Between the hitch of a parcel conveyor and its loading opening there is a short stretch, 380 mm long, where parcels must already be kept in. We need the wall panel for it.

Take the bed's top and the hitch end as datum. The neighbouring wall is 610 high. At the hitch end the panel meets an end flange, and at the opening an upright post; each is 5 thick and takes up the last 5 of the length. Both are 610 high and 41 wide at the top. The post and its twin beyond the flange carry the bending when someone leans on the edge of the opening with 500 N.

The panel's foot lies between the bed's side, 89 deep, and a steel plate 2.5 outside it. M10 carriage bolts clamp the stack at 105 and 305, in rows 28 and 70 below the bed's top; the bed has a further pair of holes at 56.

It works in a dusty warehouse, and 300 are needed each year.

Upright posts at its ends take the bending, so this panel only has to close the space between them and hold its own top edge straight.

It is laser-cut from 2.5 mm S235, which just fills the gap between bed and plate; a thicker sheet would force them apart. With 5 left at each end for flange and post, it is 370 long. It stands 610 above the bed, level with its neighbour, and reaches 89 below to cover the bed's side and both bolt rows.

The top folds outward by 41 and then down by 22. That matches the width of the parts at its ends, stiffens the edge, and gives people a rounded fold to lean on where a cut edge would be sharp.

Six square holes of 11 mm line up with the bed's. Four take the carriage bolts, whose heads lie inside the bed: its 3 mm side holds their square necks, 3.5 long, so each nut can be tightened from outside, and the panel's holes clear the last 0.5 of the necks. The pair at 56 follows the bed's own holes and stays empty. The panel is powder-coated with its flange and post welded on.

The part in build123d (millimetres):

```python
"""Far entry wall."""

import math
from build123d import *

CLEAR = {4: 4.5, 5: 5.5, 6: 6.6, 8: 9, 10: 11, 12: 13.5, 16: 17.5}
ENTRY_L = 2286
BED_X = 470
BED_D = 89
ROWS = (-28, -70)  # bolt rows in the bed's side
SPLICE_BOLTS = (56, 105)  # from a bed's end
ENTRY_BOLTS = (305, ENTRY_L / 2)
WALL_T = 2.5
WALL_H = 610
CAP_W, CAP_LIP = 41, 22  # top flange and its lip
BAR_T = 5
CHEEK_L = 380


def folded(points, t, r=None):
    """Section of a sheet with one face on the line through points and its metal to the left; r is the inner radius."""
    r = r or t
    line = [Vector(*p) for p in points]
    ways = [(b - a).normalized() for a, b in zip(line, line[1:])]
    lefts = [Vector(-w.Y, w.X) for w in ways]
    other = [p + (a + b) * (t / (1 + a.dot(b))) for p, a, b in zip(line, [lefts[0], *lefts], [*lefts, lefts[-1]])]
    with BuildSketch() as section:
        Polygon(*line, *other[::-1], align=None)
        for k in range(1, len(line) - 1):
            turns_left = ways[k - 1].cross(ways[k]).Z > 0
            for corner, radius in ((line[k], r + t * turns_left), (other[k], r + t * (not turns_left))):
                fillet(section.vertices().sort_by_distance(corner)[0], radius)
    return section.sketch


def outline(*points, r=0):
    """A polygon that faces +Z, with corners of radius r."""
    area = sum(a[0] * b[1] - b[0] * a[1] for a, b in zip(points, (*points[1:], points[0])))
    with BuildSketch() as shape:
        Polygon(*(points if area > 0 else points[::-1]), align=None)
        if r:
            fillet(shape.vertices(), r)
    return shape.sketch


def square_holes(points, angle=0):
    """For the necks of carriage bolts."""
    with BuildSketch() as pattern:
        with Locations(*points):
            RectangleRounded(CLEAR[10], CLEAR[10], 1, rotation=angle)
    return pattern.sketch


def side(x):
    """The upright plane along the belt at x; its sketches are in y and z."""
    return Plane.YZ.offset(x)


def from_ends(length, distances):
    return sorted({y for d in distances for y in (d, length - d)})


def pairs(places):
    return [(y, z) for y in places for z in ROWS]


ENTRY_WALL_BOLTS = pairs(from_ends(ENTRY_L, ENTRY_BOLTS))


def with_splices(length, bolts):
    return [*bolts, *pairs(from_ends(length, SPLICE_BOLTS))]


def wall(top, bottom, bolts=()):
    """A right-hand wall sheet: top is the line of its flange toward +Y, bottom the rest of its outline back again."""
    corners = [Vector(0, *p) for p in top]
    cap = folded([(BED_X + CAP_W, -CAP_LIP), (BED_X + CAP_W, 0), (BED_X, 0), (BED_X, -CAP_LIP)], WALL_T)
    with BuildPart() as sheet:
        extrude(side(BED_X) * outline(*[(y, z - 3 * WALL_T) for y, z in top], *bottom), WALL_T)
        for a, b in zip(corners, corners[1:]):
            way = (b - a).normalized()
            relief = math.ceil(CAP_LIP * abs(way.Z / way.Y)) + 4 * (abs(way.Z) > 1e-6)  # a sloping flange stops short of its neighbours
            extrude(Plane(a + way * relief, x_dir=(1, 0, 0), z_dir=-way) * cap, 2 * relief - (b - a).length)
        if bolts:
            extrude(side(BED_X) * square_holes(bolts), WALL_T, mode=Mode.SUBTRACT)
    return sheet.part


y0, y1 = BAR_T, CHEEK_L - BAR_T

result = wall([(y0, WALL_H), (y1, WALL_H)], [(y1, -BED_D), (y0, -BED_D)], [p for p in with_splices(ENTRY_L, ENTRY_WALL_BOLTS) if p[0] < y1])
```
